Ten joints of a hand-posed figure each need a piece that lets a peg turn by hand and then holds it. One design must serve all ten. The datum is the centre of its pocket.

- The peg is hard plastic, 4.0 mm across, on the pocket's axis. It may enter from either end and pass through.
- The pocket is 7.12 mm square and 5.12 mm long, and some pockets have 1 mm corner radii. Most are split along the axis and close over the piece.
- It must hold at least 40 N mm and slip below about 150 N mm, so that fingers can pose the limb.
- It must not turn in its pocket.
- Peg and bore together may vary by 0.1 mm.
- Indoor use, 100,000 a year.

With 0.1 mm of variation, the squeeze must be several times that, which rules out a hard material. TPU with a 3.7 mm bore is stretched 0.3 mm by the peg, about 8%, and still 0.2 mm at the loose end of the tolerance.

The straight part of the bore is 4.6 mm long. To hold 40 N mm it needs 2 × 40 / (π × 4² × 4.6) = 0.35 N/mm² of friction. I expect 75 to 125 N mm, to be confirmed by test.

A round outside would turn in its seat, so the outside is 7 mm square with 1 mm corners, which suit both kinds of pocket. The mould parts at mid-length and the sides taper 0.6° each way. Both ends are therefore alike, each with a 0.2 mm lead-in, and nobody can fit it the wrong way round.

The part in CadQuery (millimetres):

```python
"""Bush."""

import cadquery as cq

RIB_DRAFT = 0.6
PLAY = 0.2
PEG, STRETCH = 4, 0.3
BUSH, BUSH_LENGTH, BUSH_CORNER = 7, 5, 1

r, end = (PEG - STRETCH) / 2, BUSH_LENGTH / 2

outline = cq.Sketch().rect(BUSH, BUSH).vertices().fillet(BUSH_CORNER)

bore = (
    cq.Workplane("XZ")
    .polyline([(0, -end), (r + PLAY, -end), (r, PLAY - end), (r, end - PLAY), (r + PLAY, end), (0, end)])
    .close()
    .revolve(360, (0, 0, 0), (0, 1, 0))
)

result = (
    cq.Workplane("XY")
    .placeSketch(outline)
    .extrude(end, taper=RIB_DRAFT)
    .mirror("XY", union=True)
    .cut(bore)
)
```
